A tracked robot hangs its left running gear on this wall of its watertight welded hull. Datum: x outward from the centreline, y rearward, z up from the ground, in mm. The outer face is at x 172.

- Surrounding shell, 2 thick, outside corners (y, z): (-260, 261), (-319, 208), (-319, 149), (-299, 80), (280, 80), (306, 116), (306, 221), (268, 261). Its top flanges end at y -230 and 238. It has 30.3 long notches at floor y -240, -10, 220 and tail z 170.
- Gasketed lid on z 261, with its edge at x 168: M4 at x 156, y -191, -61, 69, 199.
- Drive housing at (-257, 169.5): 60 nose, six M6 on a 76 circle, one of them straight rearward.
- Four welded bosses, 16 spigot, 50 foot, at (-150, 112), (-140, 172), (110, 170), (232, 115). Together they take 1.3 kN, 59 outboard, plus up to 1.15 kN of track pull toward the drive.
- 300 a year, outdoors.

The bosses load this wall in bending: 1.3 kN at 59 mm is 77 N·m, besides the track's pull. I use 3 mm S235, laser-cut and bent once. I estimate 200 MPa beside the boss feet against a yield of 235, so a loaded hull has to prove it.

- The edge follows the shell's inside with a 0.1 mm weld gap. Four 30 mm tabs drop into the notches and locate the wall without a fixture for each height.
- The top is bent inward as a 30 mm flange, which seats the gasket and holds four clinched M4 nuts. It stops 0.1 mm short of the shell's flanges, and the weld fills the small bend reliefs at its ends.
- The drive's hole is 60.5 mm and the boss holes are 16.2 mm, so the laser places all the running gear in one cut.

CAD program (CadQuery, mm):

```python
"""Left hull side."""

import cadquery as cq

CLEAR = {3: 3.4, 4: 4.5, 5: 5.5, 6: 6.6, 8: 9}  # clearance holes, ISO 273
CLINCH_HOLE = {3: 4.2, 4: 5.4, 5: 6.4}
HULL_HALF, FLOOR_Z, HULL_TOP = 172, 80, 261
SHELL_T, SIDE_T, FLANGE_W, WELD_GAP = 2, 3, 30, 0.1
DECK_Y, HULL_TOP_HALF = 4, 264
TOP_FRONT, TOP_REAR = DECK_Y - HULL_TOP_HALF, DECK_Y + HULL_TOP_HALF
NOSE_Y, TAIL_Y = -319, 306
NOSE = [(NOSE_Y, 208), (NOSE_Y, 149), (-299, FLOOR_Z)]
TAIL = [(280, FLOOR_Z), (TAIL_Y, 116), (TAIL_Y, 221)]
HULL_LINE = [(TOP_FRONT, HULL_TOP), *NOSE, *TAIL, (TOP_REAR, HULL_TOP)]
WALL_X = HULL_HALF - SIDE_T
TAB_L = 30
FLOOR_TABS = [(y, FLOOR_Z + SHELL_T) for y in (-240, -10, 220)]
TAIL_TAB = (TAIL_Y - SHELL_T, 170)
DECK_SIDE_HOLES = [(156, y) for y in (-195, -65, 65, 195)]
SPROCKET_R = 76.5
TOP_RUN = 246
DRIVE = (-257, TOP_RUN - SPROCKET_R)
MOUNTS = [(-150, 112), (-140, 172), (110, 170), (232, 115)]
BOSS_SPIGOT = 16
HOUSING_D = 60
HOUSING_PCD = 76
HOUSING_SCREWS = 6

front, rear = TOP_FRONT + FLANGE_W + WELD_GAP, TOP_REAR - FLANGE_W - WELD_GAP
root, relief = HULL_TOP - 2 * SIDE_T, HULL_TOP - 3 * SIDE_T

# the seam's weld fills these bend reliefs
top = (
    cq.Workplane("YZ", origin=(WALL_X, 0, 0))
    .polyline([
        (rear + SIDE_T, HULL_TOP), (rear + SIDE_T, relief), (rear, relief), (rear, root),
        (front, root), (front, relief), (front - SIDE_T, relief), (front - SIDE_T, HULL_TOP),
    ])
    .close()
    .extrude(SIDE_T)
    .edges("|X").edges("<Z").fillet(1.4)
)

# bent flange under the deck
flange = (
    cq.Workplane("XZ", origin=(0, front, 0))
    .moveTo(HULL_HALF, relief)
    .lineTo(HULL_HALF, root)
    .tangentArcPoint((HULL_HALF - 2 * SIDE_T, HULL_TOP), relative=False)
    .lineTo(HULL_HALF - FLANGE_W, HULL_TOP)
    .lineTo(HULL_HALF - FLANGE_W, HULL_TOP - SIDE_T)
    .lineTo(HULL_HALF - 2 * SIDE_T, HULL_TOP - SIDE_T)
    .tangentArcPoint((WALL_X, root), relative=False)
    .lineTo(WALL_X, relief)
    .close()
    .extrude(-(rear - front))
)
deck_holes = (
    cq.Workplane("XY", origin=(0, DECK_Y, HULL_TOP))
    .pushPoints(DECK_SIDE_HOLES)
    .circle(CLINCH_HOLE[4] / 2)
    .extrude(-SIDE_T)
)

side = (
    cq.Workplane("YZ", origin=(WALL_X, 0, 0))
    .polyline(HULL_LINE)
    .close()
    .offset2D(-(SHELL_T + WELD_GAP), "intersection")
    .extrude(SIDE_T)
    .edges("|X").fillet(SHELL_T)
    .cut(top)
    .union(flange.cut(deck_holes))
    # weld tabs
    .pushPoints(FLOOR_TABS).rect(TAB_L, 2 * SHELL_T).extrude(SIDE_T)
    .pushPoints([TAIL_TAB]).rect(2 * SHELL_T, TAB_L).extrude(SIDE_T)
    # mounts and drive housing
    .pushPoints(MOUNTS).circle(BOSS_SPIGOT / 2 + 0.1).cutBlind(SIDE_T)
    .pushPoints([DRIVE]).circle(HOUSING_D / 2 + 0.25).cutBlind(SIDE_T)
    .center(*DRIVE)
    .polarArray(HOUSING_PCD / 2, 0, 360, HOUSING_SCREWS).circle(CLEAR[6] / 2).cutBlind(SIDE_T)
)

result = side
```
